Each wheel of a robotic mower hangs on an arm with a cable channel in its outer face. This part closes the channel. Datum: kingpin axis and ground; y is the distance outboard, x across the arm, mm.

- It meets the arm at y 54. The arm's outline is 55 wide, from z 43 to 166, with corners of radius 26 at the foot and 6 at the top.
- The channel's walls stand 3.2 inside that outline, out to y 67.5. Above z 141 they curve inboard, on a 76.8 radius about y -7, z 122.
- Four 2.9 x 13 screws come from the inboard side at x ±14.5, z 110 and 137; their heads bear at y 53.6, and the arm's seats end at y 57.
- A 9 mm round connector lies upright at y 62.5, z 90 to 130, in an open cradle, and must stay there.
- Stay within 80 of the kingpin axis.
- It takes 2 J knocks from stones and kerbs.
- 8,000 a year.

This is the outermost piece of the leg, so it gets the knocks. Glass-filled nylon is tough enough to start from, and a drop test must confirm 2 J.

The shell is 2 mm thick and slips over the channel's walls with 1.2 mm to spare, or 0.6 mm at the rounded edges of the bend. It bends in from z 122, about the same centre as the walls, and reaches y 73. Its outer edges are rounded to 4.5 mm, so it slides off obstacles. Its corners reach 77 mm from the kingpin axis, inside the 80 mm circle.

Everything is drawn along the axle, so the mould is two plain halves. Four 6.2 mm bosses run from the skin to the arm's seats at y 57. With the screws coming from inboard, the outer face has no heads or holes for grass to fill.

A rib 1.3 mm thick stands over the connector with 0.1 mm of play. It keeps the plug in its cradle without a clip or another screw. A 2 J knock on the flat face bends the skin by more than that play, so the connector takes part of it: the drop test must also strike over the rib, with the connector in place, and check that it still works.

The model, in CadQuery:

```python
"""Arm cover. Here y runs inboard from the kingpin axis, so the brief's y 54 is -54."""

import math
import cadquery as cq

DRAFT = 1.5
RIB_DRAFT = 0.6
PILOT = {2.2: 1.7, 2.9: 2.3, 3.5: 2.8, 4.2: 3.3}  # holes for thread-forming screws
ARM_W = 55
ARM_FOOT_Z = 43
ARM_TOP = 166
ARM_OUT = -73
ARM_SEAM = -54
ARM_KNEE_Z = 122
ARM_EDGE = 5
ARM_COVER_WALL = 2
ARM_COVER_SCREWS, ARM_BOSS_Y = [(x, z) for z in (110, 137) for x in (-14.5, 14.5)], -57  # (x, z) of the screws, which are reached with the wheel off, and y of the arm's seats
CONNECTOR_D, CONNECTOR_Y, CONNECTOR_Z, CONNECTOR_TOP = 9, -62.5, 90, 130


def tan(degrees):
    return math.tan(math.radians(degrees))


def posts(places, d_start, d_end, height):
    """Round, drafted bosses that run outboard from the arm's seats."""
    cone = cq.Solid.makeCone(d_start / 2, d_end / 2, height)
    return (
        cq.Workplane("XZ", origin=(0, ARM_BOSS_Y, 0))
        .pushPoints(places)
        .eachpoint(lambda loc: cone.moved(loc), True)
    )


def arm_plan(grow=0):
    """The arm seen along the axle."""
    return (
        cq.Sketch()
        .rect(ARM_W + 2 * grow, ARM_TOP - ARM_FOOT_Z + 2 * grow)
        .vertices("<Y")
        .fillet(26 + grow)
        .reset()
        .vertices(">Y")
        .fillet(ARM_EDGE + 1 + grow)
        .reset()
    )


def arm_skin(grow=0, start=ARM_SEAM):
    """The outboard form of the arm, which bends in toward the top."""
    out, bend = ARM_OUT - grow, 80 + grow

    def on_bend(degrees):
        a = math.radians(degrees)
        return out + bend * (1 - math.cos(a)), ARM_KNEE_Z + bend * math.sin(a)

    side = (
        cq.Workplane("YZ")
        .moveTo(out, 0)
        .lineTo(out, ARM_KNEE_Z)
        .threePointArc(on_bend(22.5), on_bend(45))
        .lineTo(0, on_bend(45)[1])
        .lineTo(0, 0)
        .close()
        .extrude(ARM_W, both=True)
    )
    return (
        cq.Workplane("XZ", origin=(0, start, (ARM_FOOT_Z + ARM_TOP) / 2))
        .placeSketch(arm_plan(grow))
        .extrude(start - ARM_OUT + 2, taper=DRAFT)
        .intersect(side)
    )


def arm_cover_body(grow=0):
    return (
        arm_skin(grow, ARM_SEAM + (1 if grow else 0))
        .faces()
        .filter(lambda f: f.normalAt().y < -0.5)
        .edges()
        .filter(lambda e: abs(e.Center().z - ARM_KNEE_Z) > 0.01)  # all but the line of the knee
        .fillet(ARM_EDGE + grow - 0.5)
    )


cover = arm_cover_body().cut(arm_cover_body(-ARM_COVER_WALL))

# Bosses, and a rib that keeps the connector in its cradle
boss_h = ARM_BOSS_Y - ARM_OUT
bosses = posts(ARM_COVER_SCREWS, 6.2 - 2 * boss_h * tan(RIB_DRAFT), 6.2, boss_h)
rib = (
    cq.Workplane("ZX", origin=(0, ARM_OUT, (CONNECTOR_Z + CONNECTOR_TOP) / 2))
    .rect(CONNECTOR_TOP - CONNECTOR_Z - 8, 1.3)
    .extrude(CONNECTOR_Y - CONNECTOR_D / 2 - 0.1 - ARM_OUT, taper=RIB_DRAFT)
)
cover = cover.union(rib.union(bosses).intersect(arm_skin(-ARM_COVER_WALL / 2)))
cover = cover.cut(posts(ARM_COVER_SCREWS, PILOT[2.9], PILOT[2.9] - 2 * 12.4 * tan(RIB_DRAFT), 12.4))

result = cover
```
